- Closes the discharge end of a twin-screw vacuum pump, holds both rotors' thrust bearings and seals, and leads the gas out sideways.
- Datum: the casing's joint face, midway between the rotor axes (144 mm apart). The gear cover's joint face is 105 mm in front.
- Inserted from the gear side, diameter and floor from the datum: bearing holder 122, 64; bellows 94, 41; seal seat 86, 32; lip seal 80, 10.
- Chambers must open between radii 56 and 100: far rotor -160° to 45°, near rotor -90° to -20° (0° points to the far side, 90° up).
- Silencer flange: 39 mm forward, 272 mm to the far side, 87 mm down; four M12 on 110.
- Eight M14 studs clamp cover, plate and casing. Dowels: 12 mm, 426 apart.
- The casing joint stays shut while the gear cover is off.
- Solvent gas to 180 °C; water to 7 bar; oil; 3 kN thrust per rotor.
- Water enters from above by R 1/2, 75 mm forward, 149 mm to the far side and 144 mm up. It goes on to the casing's jacket by two 14 mm holes, 170 and 126 mm to the near side and 88 and 121 mm down; an 8 mm hole, 36 mm to the near side and 132 mm up, bleeds the air.
- Nitrogen at 0.5 bar enters by R 1/4 and fills the rooms behind both lip seals. A temperature trip, R 1/4, stands in the gas outlet. Each bearing holder has four M10 screws on 150.
- 50 a year.

Gas, water and oil must pass each other within 105 mm, so their rooms are cast into one body. Ductile iron is poured in sand round a foam pattern, which needs no permanent tooling for 50 a year. The joint faces and bores are then machined, and the gas side is coated against solvents.

The seats step down from 122 to 80 mm toward the casing, so all of them are bored, and later filled, from the gear side.

The gas port is 52 mm deep. That leaves 64 - 52 = 12 mm of iron before the bearing holder's bore. The 56 mm cross passage to the silencer lies deeper, down to 39 + 28 = 67 mm, and runs under that bore with √(25² + 26²) - 28 = 8 mm of iron between them, the least that parts gas from oil. Water runs beside the port and behind the gear side's wall, so it cools both gas and oil. A window above opens the water room for descaling, and one below opens the gas passage.

Four M12 screws of the plate's own hold it to the casing when the stud nuts are off. On the casing side one dowel enters a round hole and the other a 12.04 x 14 mm slot, so a small error in their spacing cannot jam the joint.

The model, in FreeCAD:

```python
"""Front plate.

The origin lies on the gear cover's joint face, midway between the rotor axes; x runs to the casing's
joint face at x = 105, y to the far side and z up. Constants in _X are stations on the whole skid, where this origin is GEAR_X.
"""

import math
import FreeCAD as App
import Part
from FreeCAD import Vector

UP, DOWN, NEAR, FAR = Vector(0, 0, 1), Vector(0, 0, -1), Vector(0, -1, 0), Vector(0, 1, 0)
FRONT, REAR = Vector(-1, 0, 0), Vector(1, 0, 0)
SIDES = (-1, 1)
R_14, R_12 = 13.16, 20.96  # ISO 7-1, R in Rp: 1/4 and 1/2 in
PITCH = {8: 1.25, 10: 1.5, 12: 1.75, R_14: 1.337, R_12: 1.814}
TAP_DRILL = {R_14: 11.5, R_12: 18.75}
DRILL_POINT = 0.3  # its height in diameters
CLEAR = {12: 13.5, 14: 15.5}
PLUG_TAPPED = 12
DOWEL_D, DOWEL_L = 12, 24
DOWEL_SLOT_L = 14  # at each joint the near dowel stands in a hole and the far one in a slot that points at it
SLIP = 0.04
CORD, GROOVE_W, GROOVE_DEEP = 4, 5.2, 3.1  # face O-rings, squeezed 22%
LEAD_IN, EDGE = 1, 0.5  # chamfers where a fit begins, and on other machined edges
AXIS_Z, CENTRES = 339, 144
HALF = CENTRES / 2
GEAR_X = 895
FRONT_X = 1000
SHELL_R, RIDGE_R, BOLT_R, BOLT_ANGLES = 150, 22, 141, (90, 35, -18, -90)
SHELL_BLEND = 60
CAST_R = 8
PAD_R = 3
GEAR_SEAL_R = 118
PLATE_SCREW_R = 134
PLATE_SCREW_ANGLE = 78
PLATE_SCREW_SEAT = (20, 13)
PAD_Z = 180  # machined pads, above and below the axis
THROAT_D = 61
LIP_SEAL_D = 80
FRONT_LIP_X, FRONT_LIP_L = 980, 10
SEAT_X = 960
SEAT_D = 86
SEAT_L = 8
BELLOWS_ROOM_D = 94
FIXED_X = 930
HOLDER_D = 122
HOLDER_LIP = 5
HOLDER_CIRCLE = 150
OIL_CUP, OIL_FEED = (20, 20), (8, 90)  # diameter and depth: a cup catches the oil that the gears throw up, and a drilling runs it on to each seal's seat
OIL_FEED_R, OIL_FEED_ANGLE, OIL_FEED_SLOPE = 112, 122, 45
WATER_R = 138
BOSS_D = 36
STUD_BOSS_D = 32
TRANSFER_R, TRANSFER_ANGLES, TRANSFER_D, TRANSFER_RING = 132, (-42, -66), 14, 16
BLEED_Y, BLEED_D = -36, 8  # a third way, at the top, lets the air out of the front plate's water room into the jacket
DRAINS = ((977, -192, 228), (1338, -187, 218))  # mouths of the water drains: this plate's, and the casing's, which is not used here
PLATE_COVER = (944, 86, 96, (38, 72))  # x, length, width and window
DISCHARGE_BLANK = (947, 96, 96, (34, 52))
COVER_RIM = 24
PLATE_T = FRONT_X - GEAR_X
PLATE_WALL, PLATE_HUB_R, PLATE_SCREW_BOSS_D = 12, 88, 27
POCKET_FLOOR = -27  # the water room's far side, over the discharge passage
CHANNEL_T, CHANNEL_Z = 14, (-110, -70)  # water between the sump's wall and the discharge passage
PORT_RADII, PORT_ANGLES, PORT_DEEP, PORT_WALL = (56, 100), ((-90, -20), (-160, 45)), 52, 10
PORT_TAIL, PORT_TAIL_DEEP = (42, 72, -70, -10), 5  # radii and angles: it lets the last gas and liquid out at the near rotor's root
DISCHARGE_Z, DISCHARGE_FACE_Y, DISCHARGE_BORE = 252, 272, 56
JOINT_FLANGE_D, JOINT_FLANGE_T, JOINT_CIRCLE, JOINT_RING = 140, 20, 110, 80
TRIP_Y = 230
TRIP_BOSS_D = 26
TRIP_BOSS_H = 46
TRIP_PROBE = (8, 36)
PURGE_X, PURGE_ANGLE, PURGE_R, PURGE_BOSS_D = 973, 56, 156, 32
PURGE_BORE = 6
LINK_X, LINK_W, LINK_H, LINK_WALL = 975, 8, 39, 8  # a cast slot joins the nitrogen rooms behind the two lip seals, down to their floors
SEAL_DRAIN_Y, SEAL_DRAIN_Z, SEAL_DRAIN_BOSS_D = -86.5, -167, 26  # their drain, between a stud and a screw
WATER_PORT_X, WATER_PORT_Y, WATER_PORT_Z, WATER_BOSS_D = 925, 149, 483, 38
SIDE_PAD = (-23, 36, 235)  # z, high, face's y
SILENCER_X = 961
NECK_D = 76.1
PORT_TAPPED = 15


def at(origin, way=UP, turn=0):
    """A place whose z points along way, turned about it."""
    across = FAR if abs(way.x) > 0.5 else REAR
    rotation = App.Rotation(across, way.cross(across), way, "ZXY") * App.Rotation(UP, turn)
    return App.Placement(Vector(*origin), rotation)


def polar(r, angle):
    return r * math.cos(math.radians(angle)), r * math.sin(math.radians(angle))


def bolt_circle(d, n):
    """Places that straddle the centre lines."""
    return [polar(d / 2, (k + 0.5) * 360 / n) for k in range(n)]


def beside_rotor(side, r, angle):
    """y and z at r from one rotor's axis; the angle rises from the outward level."""
    y, z = polar(r, angle)
    return side * (HALF + y), z


def rounds(places, way, d, length):
    return [Part.makeCylinder(d / 2, length).transformed(at(place, way).toMatrix()) for place in places]


def plain_hole(d, depth):
    return Part.makeCylinder(d / 2, depth)


def tapped_hole(d, depth, drilled=None):
    return plain_hole(d, depth).fuse(plain_hole(core_size(d), core_depth(d, depth, drilled)))


def pointed_hole(d, depth):
    return plain_hole(d, depth).fuse(Part.makeCone(d / 2, 0, DRILL_POINT * d, Vector(0, 0, depth)))


def slotted_hole(width, depth):
    return slot(DOWEL_SLOT_L, width).extrude(Vector(0, 0, depth))


def hole_mouth(d, size):
    return Part.makeCone(d / 2 + size, d / 2, size)


def through(d, thick):
    """Thread, tapped depth and drilled depth of a hole that is tapped right through."""
    return d, thick + 2.5 * PITCH[d], thick + 4 * PITCH[d]


def cut_holes(part, table):
    """A hole table, cut as one feature; each row gives places, way, diameter and depth."""
    forms = {"tapped": tapped_hole, "pointed": pointed_hole, "slotted": slotted_hole, "led in": hole_mouth}
    return part.cut([forms.get(kind, plain_hole)(*sizes).transformed(at(place, way).toMatrix())
                     for kind, rows in table.items() for places, way, *sizes in rows for place in places])


def core_size(d):
    return TAP_DRILL.get(d, d - PITCH[d])


def core_depth(d, tapped, drilled=None):
    """The core hole runs on for three pitches unless its depth is given."""
    return drilled or tapped + 3 * PITCH[d]


def block(xs, ys, zs):
    return Part.makeBox(xs[1] - xs[0], ys[1] - ys[0], zs[1] - zs[0], Vector(xs[0], ys[0], zs[0]))


def raised(face, place, way, height, turn=0):
    return face.extrude(Vector(0, 0, height)).transformed(at(place, way, turn).toMatrix())


def prism(face, x0, x1):
    """A section in y and z, drawn along x."""
    return raised(face, (x0, 0, 0), REAR, x1 - x0)


def outline(*arcs):
    """A face within arcs, each given by its centre, radius and two angles, and the lines that join them."""
    edges = []
    for (x, y, r, a0, a1), (next_x, next_y, next_r, next_a, _) in zip(arcs, arcs[1:] + arcs[:1]):
        edges.append(Part.makeCircle(r, Vector(x, y, 0), UP, min(a0, a1), max(a0, a1)))
        end = Vector(x, y, 0) + Vector(*polar(r, a1), 0)
        start = Vector(next_x, next_y, 0) + Vector(*polar(next_r, next_a), 0)
        if end.distanceToPoint(start) > 1e-6:
            edges.append(Part.makeLine(end, start))
    return Part.Face(Part.Wire(edges))


def pad(length, width, radius):
    x, y = length / 2 - radius, width / 2 - radius
    return outline((x, y, radius, 0, 90), (-x, y, radius, 90, 180), (-x, -y, radius, 180, 270), (x, -y, radius, 270, 360))


def slot(length, width):
    x = (length - width) / 2
    return outline((x, 0, width / 2, -90, 90), (-x, 0, width / 2, 90, 270))


def oval(r):
    """All that lies within r of the line between the rotors' axes."""
    return slot(CENTRES + 2 * r, 2 * r)


def sector(r0, r1, a0, a1, corner=0):
    if not corner:
        return outline((0, 0, r1, a0, a1), (0, 0, r0, a1, a0))
    inner, outer = r0 + corner, r1 - corner  # where the corners' centres lie
    b0, b1 = (math.degrees(math.asin(corner / r)) for r in (inner, outer))
    return outline((0, 0, r1, a0 + b1, a1 - b1),
                   (*polar(outer, a1 - b1), corner, a1 - b1, a1 + 90),
                   (*polar(inner, a1 - b0), corner, a1 + 90, a1 - b0 + 180),
                   (0, 0, r0, a1 - b0, a0 + b0),
                   (*polar(inner, a0 + b0), corner, a0 + b0 + 180, a0 + 270),
                   (*polar(outer, a0 + b1), corner, a0 - 90, a0 + b1))


def break_rims(part, seats):
    """A chamfer round cut faces, each given by a point and the way out."""
    return part.makeChamfer(EDGE, [edge for place, out in seats for face in part.Faces
                                   if abs((face.CenterOfMass - Vector(*place)).dot(out)) < 1e-4
                                   for edge in face.OuterWire.Edges])


def blend(body, features, radius):
    """Features joined to the body, with a cast radius where they meet it."""
    joined = body.fuse(features).removeSplitter()
    old = Part.makeCompound([edge for shape in (body, *features) for edge in shape.Edges])
    meeting = []
    for edge in joined.Edges:
        middle = edge.valueAt((edge.FirstParameter + edge.LastParameter) / 2)
        if Part.Vertex(middle).distToShape(old)[0] > 1e-3:
            meeting.append(edge)
    return joined.makeFillet(radius, meeting)


def ring_groove(place, way, bore):
    """The groove for a round O-ring of this bore."""
    outer, inner = (rounds([place], way, bore + CORD + w, GROOVE_DEEP)[0] for w in (GROOVE_W, -GROOVE_W))
    return outer.cut(inner)


def oval_groove(x, way, r):
    outer, inner = (raised(oval(r + w / 2), (x, 0, 0), way, GROOVE_DEEP) for w in (GROOVE_W, -GROOVE_W))
    return outer.cut(inner)


def on_face(x, places):
    return [(x, y, z) for y, z in places]


SHAFTS = [(side * HALF, 0) for side in SIDES]
JOINT_BOLTS = [beside_rotor(side, BOLT_R, angle) for side in SIDES for angle in BOLT_ANGLES]
DOWELS = [beside_rotor(side, BOLT_R, 0) for side in SIDES]
NEAR_DOWEL, FAR_DOWEL = DOWELS
DOWEL_SLOT_W, DOWEL_ROOM = DOWEL_D + SLIP, DOWEL_L / 2 + 1
PLATE_SCREWS = [beside_rotor(side, PLATE_SCREW_R, k * PLATE_SCREW_ANGLE) for side in SIDES for k in SIDES]
TRANSFERS = [beside_rotor(-1, TRANSFER_R, angle) for angle in TRANSFER_ANGLES]
BLEED = (BLEED_Y, TRANSFER_R)
HOLDER_SCREWS = [(side * HALF + y, z) for side in SIDES for y, z in bolt_circle(HOLDER_CIRCLE, 4)]


def housing_section():
    """An oval with a ridge along each line of bolts, flat on top, below and at the sides."""
    top, upper, lower, bottom = BOLT_ANGLES
    reach = SHELL_R + SHELL_BLEND  # from a rotor's axis to the centre of a cove
    # a cove's centre beside a ridge: its angle from the ridge, seen from the rotor's axis and from the ridge's centre
    swing = math.degrees(math.acos((BOLT_R ** 2 + reach ** 2 - (RIDGE_R + SHELL_BLEND) ** 2) / (2 * BOLT_R * reach)))
    y, z = polar(reach, swing)
    tilt = math.degrees(math.atan2(z, y - BOLT_R))
    # the cove under the upper ridge's upright flank
    foot = math.degrees(math.acos((polar(BOLT_R, upper)[0] + RIDGE_R + SHELL_BLEND) / reach))

    def arc(distance, angle, r, a0, a1):
        return (*beside_rotor(1, distance, angle), r, a0, a1)

    def shell(a0, a1):
        return arc(0, 0, SHELL_R, a0, a1)

    def ridge(angle, a0, a1):
        return arc(BOLT_R, angle, RIDGE_R, a0, a1)

    def cove_before(angle):
        return arc(reach, angle - swing, SHELL_BLEND, angle - swing + 180, angle - tilt + 180)

    def cove_after(angle):
        return arc(reach, angle + swing, SHELL_BLEND, angle + tilt + 180, angle + swing + 180)

    far = [ridge(bottom, bottom, bottom + tilt), cove_after(bottom), shell(bottom + swing, lower - swing), cove_before(lower),
           ridge(lower, lower - tilt, lower / 2), ridge(0, lower / 2, tilt), cove_after(0), shell(swing, foot),
           arc(reach, foot, SHELL_BLEND, foot + 180, 180),
           ridge(upper, 0, upper + tilt), cove_after(upper), shell(upper + swing, top - swing), cove_before(top),
           ridge(top, top - tilt, top)]
    near = [(-y, z, r, 180 - a1, 180 - a0) for y, z, r, a0, a1 in reversed(far)]
    return outline(*far, *near)


def side_pads(x0, x1):
    """An upright flat on each side ridge."""
    z, high, face = SIDE_PAD
    return [raised(pad(high, high, PAD_R), (x0, side * (face - high / 2), z), REAR, x1 - x0) for side in SIDES]


def cover_window(cover):
    return pad(*cover[3], 10)


def cover_seat(cover, side, deep):
    """The raised seat of a cover on top of (1) or under (-1) the plate."""
    x, length, width, _ = cover
    return raised(pad(length, width, 6), (x - GEAR_X, 0, side * PAD_Z), Vector(0, 0, -side), deep)


def cover_taps(cover, side):
    x, length, width, _ = cover
    return [(x - GEAR_X + i * (length - COVER_RIM) / 2, j * (width - COVER_RIM) / 2, side * PAD_Z)
            for i in SIDES for j in SIDES], Vector(0, 0, -side), 8, 17


def purge_port(side):
    """Mouth and inward direction of a front seal's purge port, from the front plate's origin."""
    y, z = polar(1, PURGE_ANGLE)
    return (PURGE_X - GEAR_X, *beside_rotor(side, PURGE_R, PURGE_ANGLE)), Vector(0, -side * y, -z)


def oil_feed(side, d, depth):
    """A row of the hole table, from the front plate's oil side down to one face seal; it begins clear of the face."""
    x, r = polar(1, OIL_FEED_SLOPE)
    y, z = polar(r, OIL_FEED_ANGLE)
    way = Vector(x, -side * y, -z)
    return [Vector(0, *beside_rotor(side, OIL_FEED_R, OIL_FEED_ANGLE)) - way * d], way, d, depth + d


def plate_water_core():
    """Water cools the discharge port's wall and crosses to the near side over the front bearings and, along the sump's wall, under them"""
    solid, channel = (-HALF - 28, HALF + SHELL_R), (PLATE_WALL, PLATE_WALL + CHANNEL_T)
    core = prism(oval(WATER_R), PLATE_WALL, PLATE_T - PLATE_WALL)
    core = core.cut(prism(oval(PLATE_HUB_R), 0, PLATE_T))
    core = core.cut(block((channel[1], PLATE_T), solid, (-SHELL_R, POCKET_FLOOR)))
    core = core.cut(block((0, PLATE_T), solid, (-SHELL_R, CHANNEL_Z[0]))).removeSplitter()
    core = core.fuse(block(channel, (-CENTRES, CENTRES), CHANNEL_Z)).removeSplitter()
    core = core.makeFillet(5, core.Edges)
    port_wall = sector(PORT_RADII[0], PORT_RADII[1] + PORT_WALL, -90, PURGE_ANGLE).translated(Vector(HALF, 0, 0))
    walls = [prism(port_wall, PLATE_T - PORT_DEEP - PORT_WALL, PLATE_T),
             *rounds(on_face(0, JOINT_BOLTS + DOWELS), REAR, STUD_BOSS_D + 2, PLATE_T),
             *rounds(on_face(0, PLATE_SCREWS), REAR, PLATE_SCREW_BOSS_D, PLATE_T),
             *rounds(on_face(0, PLATE_SCREWS), REAR, STUD_BOSS_D + 4, PLATE_SCREW_SEAT[1] + 8)]
    for side in SIDES:
        mouth, way = purge_port(side)
        walls += rounds([mouth], way, PURGE_BOSS_D - 2, PURGE_R - 60)
        walls += rounds(*oil_feed(side, BOSS_D, OIL_FEED[1]))
    window = raised(cover_window(PLATE_COVER), (PLATE_COVER[0] - GEAR_X, 0, PAD_Z), DOWN, PAD_Z - WATER_R + 8)
    return core.cut(walls).fuse(window).removeSplitter()


def plate_gas_core():
    """From the port to the side flange and the cleaning blank"""
    level = DISCHARGE_Z - AXIS_Z
    near, far = (prism(sector(*PORT_RADII, *angles, corner=10).translated(Vector(*shaft, 0)), PLATE_T - PORT_DEEP, PLATE_T)
                 for shaft, angles in zip(SHAFTS, PORT_ANGLES))
    core = near.fuse(far).removeSplitter()
    core = core.cut(block((0, LINK_X - GEAR_X + LINK_W / 2 + LINK_WALL), (-HALF, HALF), (-LINK_H - LINK_WALL, 0)))
    tail = prism(sector(*PORT_TAIL, corner=5).translated(Vector(*SHAFTS[0], 0)), PLATE_T - PORT_TAIL_DEEP, PLATE_T)
    bore = rounds([(SILENCER_X - GEAR_X, DISCHARGE_FACE_Y, level)], NEAR, DISCHARGE_BORE, DISCHARGE_FACE_Y + HALF - 10)
    window = raised(cover_window(DISCHARGE_BLANK), (DISCHARGE_BLANK[0] - GEAR_X, 0, -PAD_Z), UP, PAD_Z + level - 4)
    return core.fuse([tail, *bore, window]).removeSplitter()


PLATE_FLANGE = (SILENCER_X - GEAR_X, DISCHARGE_FACE_Y, DISCHARGE_Z - AXIS_Z)
PLATE_DRAIN = (DRAINS[0][0] - GEAR_X, DRAINS[0][1], DRAINS[0][2] - AXIS_Z)
SEAL_DRAIN = (LINK_X - GEAR_X, SEAL_DRAIN_Y, SEAL_DRAIN_Z)
PLATE_PORTS = [(WATER_PORT_X - GEAR_X, side * WATER_PORT_Y, WATER_PORT_Z - AXIS_Z) for side in SIDES]
TRIP_PORT = (PLATE_FLANGE[0] - TRIP_BOSS_H, TRIP_Y, PLATE_FLANGE[2])
FRONT_SEATS = ((HOLDER_D, FIXED_X + HOLDER_LIP + 1), (BELLOWS_ROOM_D, SEAT_X - LEAD_IN), (SEAT_D, SEAT_X + SEAT_L),
               (LIP_SEAL_D, FRONT_LIP_X + FRONT_LIP_L), (THROAT_D, FRONT_X))
FRONT_PLATE_RIMS = [((0, 0, PAD_Z), UP), ((0, 0, -PAD_Z), DOWN), (PLATE_FLANGE, FAR)]
FRONT_PLATE_HOLES = {
    "bored": [*[(on_face(0, SHAFTS), REAR, d, floor - GEAR_X) for d, floor in FRONT_SEATS],
              (on_face(PLATE_T, TRANSFERS), FRONT, TRANSFER_D, PLATE_WALL + 8),
              (on_face(PLATE_T, [*TRANSFERS, BLEED]), FRONT, TRANSFER_RING + 2 * CORD + 0.5, GROOVE_DEEP)],
    "counterbored": [(on_face(0, PLATE_SCREWS), REAR, *PLATE_SCREW_SEAT), *[oil_feed(side, *OIL_CUP) for side in SIDES]],
    "reamed": [(on_face(0, DOWELS), REAR, DOWEL_D, DOWEL_L / 2), ([(PLATE_T, *NEAR_DOWEL)], FRONT, DOWEL_D, DOWEL_ROOM)],
    "slotted": [([(PLATE_T, *FAR_DOWEL)], FRONT, DOWEL_SLOT_W, DOWEL_ROOM)],
    "tapped": [(on_face(0, HOLDER_SCREWS), REAR, 10, 20), (PLATE_PORTS, DOWN, R_12, PORT_TAPPED, 45), ([PLATE_DRAIN], FAR, R_12, PORT_TAPPED, 55),
               *[([mouth], way, R_14, PLUG_TAPPED) for mouth, way in map(purge_port, SIDES)], ([SEAL_DRAIN], UP, R_14, PLUG_TAPPED),
               ([TRIP_PORT], REAR, R_14, PLUG_TAPPED, TRIP_PROBE[1]),
               ([(PLATE_FLANGE[0] + x, DISCHARGE_FACE_Y, PLATE_FLANGE[2] + z) for x, z in bolt_circle(JOINT_CIRCLE, 4)], NEAR, *through(12, JOINT_FLANGE_T)),
               cover_taps(PLATE_COVER, 1), cover_taps(DISCHARGE_BLANK, -1)],
    "drilled": [(on_face(0, JOINT_BOLTS), REAR, CLEAR[14], PLATE_T), (on_face(0, PLATE_SCREWS), REAR, CLEAR[12], PLATE_T),
                ([(PLATE_T, *BLEED)], FRONT, BLEED_D, PLATE_WALL + 8),
                *[([mouth], way, 8.5, PURGE_R - LIP_SEAL_D / 2 + 1) for mouth, way in map(purge_port, SIDES)]],
    "pointed": [oil_feed(side, *OIL_FEED) for side in SIDES],
    "gun-drilled": [([SEAL_DRAIN], UP, PURGE_BORE, -SEAL_DRAIN_Z - LIP_SEAL_D / 2 + PURGE_BORE)],
    "led in": [(on_face(mouth - GEAR_X, SHAFTS), REAR, d, LEAD_IN) for (_, mouth), (d, _) in zip([(0, GEAR_X), *FRONT_SEATS], FRONT_SEATS[:-1])]}


def front_plate_casting():
    plate = prism(housing_section(), 0, PLATE_T).fuse(side_pads(0, PLATE_T)).removeSplitter()
    for cover, side in ((PLATE_COVER, 1), (DISCHARGE_BLANK, -1)):
        plate = blend(plate, [cover_seat(cover, side, 30)], PAD_R)
    plate = blend(plate, rounds(PLATE_PORTS, DOWN, WATER_BOSS_D, 40), CAST_R)
    plate = blend(plate, rounds([PLATE_DRAIN], FAR, WATER_BOSS_D, 75), PAD_R)
    for mouth, way in map(purge_port, SIDES):
        plate = blend(plate, rounds([mouth], way, PURGE_BOSS_D, 15), PAD_R)
    plate = blend(plate, rounds([SEAL_DRAIN], UP, SEAL_DRAIN_BOSS_D, 25), PAD_R)
    plate = plate.fuse(rounds([PLATE_FLANGE], NEAR, NECK_D, 130)).removeSplitter()
    plate = blend(plate, rounds([TRIP_PORT], REAR, TRIP_BOSS_D, TRIP_BOSS_H), PAD_R)
    plate = plate.fuse(rounds([PLATE_FLANGE], NEAR, JOINT_FLANGE_D, JOINT_FLANGE_T)).removeSplitter()
    # the neck's edge is the shorter one on the flange's back
    back = [e for e in plate.Edges if abs(e.CenterOfMass.y - (DISCHARGE_FACE_Y - JOINT_FLANGE_T)) < 1e-4]
    plate = plate.makeFillet(PAD_R, [min(back, key=lambda e: e.Length)])
    plate = plate.cut(plate_water_core())
    plate = plate.cut(plate_gas_core())
    link = raised(slot(LINK_H, LINK_W), (LINK_X - GEAR_X, -HALF, -LINK_H / 2), FAR, CENTRES, 90)
    return plate.cut(link).removeSplitter()


plate = front_plate_casting()
plate = break_rims(plate, FRONT_PLATE_RIMS)
plate = cut_holes(plate, FRONT_PLATE_HOLES)
plate = plate.cut(oval_groove(0, REAR, GEAR_SEAL_R))
plate = plate.cut(ring_groove(PLATE_FLANGE, NEAR, JOINT_RING))

result = plate.removeSplitter()
Part.show(result)
```
